This plate carries a ceiling-hung three-arm robot of 62 kg in a splashed indoor cell, 300 a year, and each shoulder loads it with up to 480 N m when its arm runs into a stop. Measured in mm from its centre, x along an arm, these repeat at 120°: two M14 frame bolts 57 apart at radius 255, 17° past the arm; below, a bracket with M8 at x 84 and 192, y 49, 65 and 85, and 8 mm pins at (113, 55) and (163, 55); a pod on 7 mm hexagon M4 posts at (82, 113) and (194, 113) and M4 screws at (68, 115) and (208, 115), its lid sealed by a foam strip on the plate's upright edge at y 122, from x 56 to 220; and cover screws M4 at (72, 10). Single items are two connectors, 48 × 35, at (-1.6, -36.5) and (-34.4, 2.5), turned 40°, with M4 at 70 × 32; G1/8 air at (21.2, 18); M4 earth at (26, -64); M4 posts at radius 36 (100°, 220°, 340°) and, 36 apart, at radius 123 (95°).

All the screwed interfaces lie on two parallel faces, and the pods' lids seal on the upright edges, so a flat plate does the job. S235 is plasma-cut oversize, ground flat and milled. The outline is a disc of 133 mm radius with three lugs that reach the frame bolts.

The thickness is 18.5 mm. Counterbores 10 deep sink the M8 heads below the top face and leave 8.5 of steel under them. A lug is 91 mm wide, and weakest across its three outer M8 screws and the pod's post beside them, whose counterbores leave 91 - 3 × 14.5 - 8 = 39.5 mm. With only that width counted over the whole thickness, one shoulder's 480 N m taken by it alone gives 480,000 / (39.5 × 18.5² / 6) = 213 MPa, just below the steel's yield of 225 at this thickness.

The pods' posts arrive unseen from below. Funnels that narrow from 12 to 8.5 mm, 3 deep, guide them to their screws. The frame holes are 15.5 mm for M14. The earth point gets a 12 mm spot face, left bare of paint, and three M8 threads take eye bolts for lifting.

The part in FreeCAD (millimetres):

```python
"""Base plate."""

import math

import FreeCAD as App
import Part
from FreeCAD import Vector

LIMBS = (0, 120, 240)
SHOULDER_R = 138
PITCH = {3: 0.5, 4: 0.7, 5: 0.8, 6: 1.0, 8: 1.25}
TAP_DRILL = {3: 2.5, 4: 3.3, 5: 4.2, 6: 5.0, 8: 6.8}
CLEAR = {3: 3.4, 4: 4.5, 5: 5.5, 6: 6.6, 8: 9.0}
COUNTERBORE = {3: 6.0, 4: 8.0, 5: 9.5, 6: 11.0, 8: 14.5}
G_EIGHTH = 9.728
DRILL_POINT = 140
PLATE_POSTS = [(-56, 113), (56, 113)]  # each pod hangs from the plate here
FUNNEL_D, FUNNEL_MOUTH, FUNNEL_DEPTH = 8.5, 12, 3  # they find the tops of the pod's posts as it rises
TAB_SCREWS = [(-70, 115), (70, 115)]
PLATE_T = 18.5
PLATE_R, PAD_FRONT, PAD_BACK = 133, 31, 122
LUG_ANGLE, LUG_REACH, LUG_CORNER, PLATE_FILLET = 17, 278, 18, 10
MOUNT_R, MOUNT_SPAN, MOUNT_D = 255, 57, 15.5  # for M14 cap screws; the frame's pads, 100 x 60 at most, leave the pods' screws free
LIFT_AT = (115, -10)  # threads for three M8 eye bolts
BRACKET_SCREWS = [(x, y) for x in (-54, 54) for y in (49, 65, 85)]
BRACKET_DOWELS = [(-25, 55), (25, 55)]
PLATE_BORE_DEPTH, PLATE_TAP = 10, 10
CONNECTOR_AT, CONNECTOR_TURN, CONNECTOR_SPAN = (-18, -17), 40, 51
CONNECTOR_CUT, CONNECTOR_HOLES = (48, 35, 5), (70, 32)  # panel cut-out of size 6B
EARTH_AT = (26, -64)
WASHER_T = 0.5
EARTH_PAD = 12  # a spot face one washer deep, masked and left bare
COVER_SCREW = (72, 10)
PANEL_TURN = 100
PANEL_CIRCLE = 72
AIR_AT = (14, -24)
OUTLET_TURN = -5
CLAMP_R = 123
CLAMP_TURN = PANEL_TURN + OUTLET_TURN
CLAMP_SCREWS = [(0, -18), (0, 18)]
ORIGIN = Vector(0, 0, 0)
DOWN = Vector(0, 0, -1)


def polar(r, angle):
    return r * math.cos(math.radians(angle)), r * math.sin(math.radians(angle))


def turn(point, angle):
    c, s = polar(1, angle)
    return point[0] * c - point[1] * s, point[0] * s + point[1] * c


def circle_of(d, count, start=0):
    return [polar(d / 2, start + 360 * k / count) for k in range(count)]


def corners_of(length, width):
    return [(x * length / 2, y * width / 2) for x, y in ((1, 1), (-1, 1), (-1, -1), (1, -1))]


def drill_depth(d, thread):
    """Full-diameter depth of the tap drill under a thread that deep."""
    return thread + 3 * PITCH[d]


def point_of(d):
    return d / 2 / math.tan(math.radians(DRILL_POINT / 2))


def hole(d, depth=PLATE_T):
    return Part.makeCylinder(d / 2, depth, ORIGIN, DOWN)


def drilled(d, depth):
    point = Part.makeCone(d / 2, 0, point_of(d), Vector(0, 0, -depth), DOWN)
    return hole(d, depth).fuse(point)


def tapped(d, depth):
    return hole(d, depth).fuse(drilled(TAP_DRILL[d], drill_depth(d, depth))).removeSplitter()


def counterbored(d, sunk, depth):
    return hole(COUNTERBORE[d], sunk).fuse(hole(CLEAR[d], depth)).removeSplitter()


def funnel():
    """Seat for a standoff's top."""
    r, mouth = FUNNEL_D / 2, FUNNEL_MOUTH / 2
    cone = Part.makeCone(mouth, r, mouth - r, ORIGIN, DOWN)
    return cone.fuse(hole(FUNNEL_D, FUNNEL_DEPTH)).removeSplitter()


def top(tool, points):
    return [tool.translated(Vector(x, y, PLATE_T)) for x, y in points]


def under(tool, points):
    flipped = tool.rotated(ORIGIN, Vector(1, 0, 0), 180)
    return [flipped.translated(Vector(x, y, 0)) for x, y in points]


def in_limb(points):
    """Points about the shoulder axis, on the base plate, for all three limbs."""
    return [turn((SHOULDER_R + x, y), limb) for limb in LIMBS for x, y in points]


CONNECTORS = [tuple(a + b for a, b in zip(CONNECTOR_AT, turn((0, side * CONNECTOR_SPAN / 2), CONNECTOR_TURN))) for side in (-1, 1)]
CONNECTOR_SCREWS = [(x + u, y + v) for x, y in CONNECTORS for u, v in (turn(p, CONNECTOR_TURN) for p in corners_of(*CONNECTOR_HOLES))]
MOUNT_HOLES = [turn((MOUNT_R, side * MOUNT_SPAN / 2), limb + LUG_ANGLE) for limb in LIMBS for side in (-1, 1)]
COVER_SCREWS = [turn(COVER_SCREW, limb) for limb in LIMBS]
LIFT_HOLES = [turn(LIFT_AT, limb) for limb in LIMBS]
PANEL_POSTS = circle_of(PANEL_CIRCLE, 3)
AIR_PORT = turn(AIR_AT, PANEL_TURN)
CLAMP_POSTS = [turn((CLAMP_R + x, y), CLAMP_TURN) for x, y in CLAMP_SCREWS]
UNDERSIDE_TAPS = [*COVER_SCREWS, *(turn(p, PANEL_TURN) for p in PANEL_POSTS), EARTH_AT, *CLAMP_POSTS, *in_limb(TAB_SCREWS)]


def upright_edges(shape):
    """Edges through the plate's thickness, each with its distance from the z axis."""
    return [
        (e, math.hypot(e.CenterOfMass.x, e.CenterOfMass.y))
        for e in shape.Edges
        if abs(e.CenterOfMass.z - PLATE_T / 2) < 0.1
    ]


def plate_blank():
    c, s = polar(1, LUG_ANGLE)
    lug = [((LUG_REACH - y * s) / c, y) for y in (PAD_FRONT, PAD_BACK)]
    root, heel = ((math.sqrt(PLATE_R**2 - y**2), y) for y in (PAD_FRONT, PAD_BACK))
    root_angle, heel_angle = (math.degrees(math.atan2(y, x)) for x, y in (root, heel))
    middle = polar(PLATE_R, (heel_angle + root_angle + 120) / 2)
    edges = []
    for limb in LIMBS:
        points = [Vector(*turn(p, limb), 0) for p in (root, *lug, heel)]
        edges += [Part.LineSegment(a, b).toShape() for a, b in zip(points, points[1:])]
        end = Vector(*turn(root, (limb + 120) % 360), 0)
        edges.append(Part.Arc(points[-1], Vector(*turn(middle, limb), 0), end).toShape())
    blank = Part.Face(Part.Wire(edges)).extrude(Vector(0, 0, PLATE_T))
    blank = blank.makeFillet(LUG_CORNER, [e for e, r in upright_edges(blank) if r > 2 * PLATE_R - 10])
    return blank.makeFillet(PLATE_FILLET, [e for e, r in upright_edges(blank) if abs(r - PLATE_R) < 0.1])


def connector_cutouts():
    length, width, corner = CONNECTOR_CUT
    cutout = Part.makeBox(length, width, PLATE_T, Vector(-length / 2, -width / 2, 0))
    cutout = cutout.makeFillet(corner, [e for e, r in upright_edges(cutout)])
    cutout = cutout.rotated(ORIGIN, Vector(0, 0, 1), CONNECTOR_TURN)
    return [cutout.translated(Vector(x, y, 0)) for x, y in CONNECTORS]


plate = plate_blank()
plate = plate.cut(connector_cutouts())
plate = plate.cut(top(hole(MOUNT_D), MOUNT_HOLES))
plate = plate.cut(top(counterbored(8, PLATE_BORE_DEPTH, PLATE_T), in_limb(BRACKET_SCREWS)))
plate = plate.cut(top(hole(8), in_limb(BRACKET_DOWELS)))
plate = plate.cut(top(counterbored(4, PLATE_BORE_DEPTH, PLATE_T), in_limb(PLATE_POSTS)))
plate = plate.cut(top(tapped(4, PLATE_TAP), CONNECTOR_SCREWS))
plate = plate.cut(under(tapped(4, PLATE_TAP + 1), UNDERSIDE_TAPS))
plate = plate.cut(under(funnel(), in_limb(PLATE_POSTS)))
plate = plate.cut(under(hole(EARTH_PAD, WASHER_T), [EARTH_AT]))
plate = plate.cut(top(hole(8), LIFT_HOLES))
plate = plate.cut(top(hole(G_EIGHTH), [AIR_PORT]))

result = plate.removeSplitter()
Part.show(result)
```
